Central gear of a gripper head, driving three finger gears at once. Heights are from the underside of its own bearing, up positive.

- Finger gears: three identical ones, 120° apart, 34 mm from the centre. 53 teeth, module 1, 20°, profile shift −0.5, teeth from −7 to −1 mm. All must mesh in the same phase.
- Bearing above: 6 × 15 × 5 mm, inner ring 8.9 mm outside.
- Gearbox shaft below: hexagon 6.97 mm across flats, its end at −18 mm with a 1 mm chamfer at its corners. The head's cover, with the pinion and the finger gears in place, is lowered over it blind. The pinion may reach down to −30 mm.
- Torque 2.8 N m, 3.1 peak, in both directions, at up to 200 rpm; 4.4 N m in a knock on the fingers, when the brake slips. One gear alone may take it all.
- Greased, closed housing. 300 a year.

The centre distance fixes the teeth: 2 × 34 − 53 = 15 at module 1. Fifteen divides by three, so gears 120° apart meet it in the same phase. A shift of +0.5 balances the gears' −0.5 and thickens the tooth roots.

I cut teeth and shaft in one piece of 16MnCr5, case-hardened for wear. The teeth are 7.5 mm long and overlap the gears' 6 mm at both ends. Right above them a ground 6 mm journal carries most of the side load when one gear works alone. Its shoulder is 8.5 mm, so it touches only the inner ring.

Torque comes in through a broached hexagon, 7 mm across flats and 10 deep, which slides over the shaft with 0.03 mm of play. The 7.1 mm pilot hole goes 5 mm deeper, to leave the broach room. A 1 mm chamfer at the mouth helps the blind fit. The hub is 12 mm across, leaving 2 mm of wall at the hexagon's corners. It lies below the 13.5 mm tooth root, so the hob runs out freely.

CAD program (CadQuery, mm):

```python
"""Pinion, with its foot at z = 0 and the underside of its bearing at z = 27. Cut on its own shaft, which hangs in that bearing and is turned by the gearbox."""

from math import acos, cos, degrees, dist, pi, radians, sin, tan
import cadquery as cq

EDGE = 0.3  # broken edges and small lead-ins
LEAD_IN = 0.5  # step from the teeth to the bearing; twice this is the chamfer on the teeth and at the socket's mouth
JOURNAL_FIT = 0.006
BASE_H = 23
BODY_H = 110
HEAD_H = 42.5
COVER_BOSS_H = 10.5
MODULE, PRESSURE_ANGLE, BACKLASH, SHIFT = 1, 20, 0.04, 0.5  # the pinion's teeth are shifted out, and the gears' in
PINION_TEETH, PINION_W, PINION_HUB_D, PINION_FOOT = 15, 7.5, 12, 5  # its foot stands so far above the head's underside
HEX = 7
HEX_L = 10
HEX_PILOT = 7.1
HEX_PILOT_L = 15
MOTOR_BEARING = (6, 8.9, 15, 5)
SHAFT_SHOULDER_D = 8.5
HEAD_Z = BASE_H + BODY_H
POST_TOP = HEAD_H - COVER_BOSS_H
UPPER_Z = HEAD_Z + POST_TOP
PINION_Z = HEAD_Z + PINION_FOOT
SHAFT_D, _, _, MOTOR_SEAT_W = MOTOR_BEARING
JOURNAL_R, SHOULDER_R = (SHAFT_D + JOURNAL_FIT) / 2, SHAFT_SHOULDER_D / 2


def around(radius, *angles):
    return [cq.Vector(radius * cos(radians(a)), radius * sin(radians(a)), 0) for a in angles]


def chamfered(corners):
    """The points of a half section from its corners (r, z) or (r, z, chamfer)."""
    points = []
    for before, (r, z, *size), after in zip([corners[-1], *corners], corners, [*corners[1:], corners[0]]):
        steps = [(n, size[0] / dist((r, z), n[:2])) for n in (before, after)] if size else [(before, 0)]
        points += [(r + (n[0] - r) * t, z + (n[1] - z) * t) for n, t in steps]
    return points


def turn(corners):
    """A half section, revolved about z."""
    return cq.Workplane("XZ").polyline(chamfered(corners)).close().revolve(360, (0, 0, 0), (0, 1, 0))


def gear_plan(teeth, shift):
    """Involute teeth, the first on +x."""
    pitch = MODULE * teeth / 2
    base, root, tip = pitch * cos(radians(PRESSURE_ANGLE)), pitch + (shift - 1.25) * MODULE, pitch + (shift + 1) * MODULE
    thickness = MODULE * (pi / 2 + 2 * shift * tan(radians(PRESSURE_ANGLE))) - BACKLASH
    involute = lambda r: tan(acos(base / r)) - acos(base / r)
    half = lambda r: degrees(thickness / (2 * pitch) + involute(pitch) - involute(max(r, base)))
    foot = root + 0.3 * MODULE
    radii = [foot, *[max(foot, base) + (tip - max(foot, base)) * k / 4 for k in range(1, 5)]]
    heel, step = half(foot) + degrees(0.25 * MODULE / root), 360 / teeth
    edges = []
    for angle in (k * step for k in range(teeth)):
        for side in (-1, 1):
            flank = cq.Edge.makeSpline([around(r, angle + side * half(r))[0] for r in radii])
            fillet = cq.Edge.makeTangentArc(flank.startPoint(), flank.tangentAt(0) * -1, *around(root, angle + side * heel))
            edges += [flank, fillet]
        edges.append(cq.Edge.makeThreePointArc(*around(tip, angle - half(tip), angle, angle + half(tip))))
        edges.append(cq.Edge.makeThreePointArc(*around(root, angle + heel, angle + step / 2, angle + step - heel)))
    return cq.Wire.assembleEdges(edges)


PINION_TIP_R = MODULE * (PINION_TEETH / 2 + 1 + SHIFT)
PINION_JOURNAL = UPPER_Z - PINION_Z
PINION_TOP = PINION_JOURNAL - LEAD_IN
PINION_BOTTOM, PINION_L = PINION_TOP - PINION_W, PINION_JOURNAL + MOTOR_SEAT_W
PINION_SECTION = [(0, HEX_PILOT_L), (HEX_PILOT / 2, HEX_PILOT_L), (HEX_PILOT / 2, 0, 2 * LEAD_IN),
                  (PINION_HUB_D / 2, 0, EDGE), (PINION_HUB_D / 2, PINION_BOTTOM), (PINION_TIP_R, PINION_BOTTOM, 2 * LEAD_IN), (PINION_TIP_R, PINION_TOP),
                  (SHOULDER_R, PINION_TOP), (SHOULDER_R, PINION_JOURNAL), (JOURNAL_R, PINION_JOURNAL), (JOURNAL_R, PINION_L, EDGE), (0, PINION_L)]

teeth = cq.Workplane("XY").newObject([gear_plan(PINION_TEETH, SHIFT)]).toPending().extrude(PINION_L)
socket = cq.Workplane("XY").polygon(6, HEX / cos(radians(30))).extrude(HEX_L)

result = turn(PINION_SECTION).intersect(teeth).cut(socket)
```
